An upright is needed to hold a camera arm over a bench inspection machine, 50 a year, for indoor use. It stands on a slotted beam 40 mm wide. A corner bracket on its front face holds it there, with two M5 screws 18 mm above the beam and 10 mm either side of the centreline. The arm, 20 x 20 mm, butts against the same face with its top 310 mm above the beam and its axis 10 mm to one side; one M5 screw of its bracket enters the upright on that axis, 18 mm below the arm. Plugging in the camera pushes down with 50 N, 183 mm in front of the face. The top may lean 1 mm while that lasts.

All three screws lie 10 mm off the centreline, which is where a 20 x 40 slotted profile has its slots. With the 40 mm side to the front, slot nuts take every screw and nothing needs drilling. The post is 6063 profile, sawn to 310 mm so that it ends level with the arm, and clear anodised.

The push bends it across its 20 mm depth: 50 N x 193 mm = 9.7 N·m. The section has about 13,700 mm⁴ that way, so the stress is 7 MPa and the top leans about 0.5 mm. A single 20 x 20 profile has little more than half the stiffness, and only one slot in its front face for the foot's two screws.

The slots are 6 mm wide between their 2 mm lips, for standard M5 nuts.

The model, in OpenSCAD:

```openscad
// Post.

$fn = 96;

CELL = 20;
SLOT_W = 6;
SLOT_LIP = 2;
SLOT_ROOM = 12;
SLOT_DEPTH = 6;
CORE_HOLE = 4.2;
PROFILE_R = 0.8;
POST_L = 310;

// A polygon from its +x half, listed from low to high y.
module mirrored_polygon(half) {
    n = len(half);
    polygon(concat(half, [for (i = [n - 1:-1:0]) [-half[i][0], half[i][1]]]));
}

// A slot in the +y face of a cell.
module tee_slot() {
    face = CELL / 2;
    room = CELL / 2 - SLOT_LIP;
    mirrored_polygon([
        [SLOT_W / 2, face - SLOT_DEPTH],
        [SLOT_ROOM / 2, room - 1],
        [SLOT_ROOM / 2, room],
        [SLOT_W / 2, room],
        [SLOT_W / 2, face + 1]
    ]);
}

length = POST_L;

hollow = [
    [SLOT_W / 2, -SLOT_DEPTH],
    [CELL / 2 - SLOT_LIP, -1],
    [CELL / 2 - SLOT_LIP, 1],
    [SLOT_W / 2, SLOT_DEPTH]
];

linear_extrude(height = length)
    difference() {
        offset(r = PROFILE_R)
            square([CELL - 2 * PROFILE_R, 2 * CELL - 2 * PROFILE_R], center = true);
        for (side = [-1, 1])
            translate([0, side * CELL / 2]) {
                circle(r = CORE_HOLE / 2);
                for (turn = [90, 270, 90 - side * 90])
                    rotate(turn) tee_slot();
            }
        mirrored_polygon(hollow);
    }
```
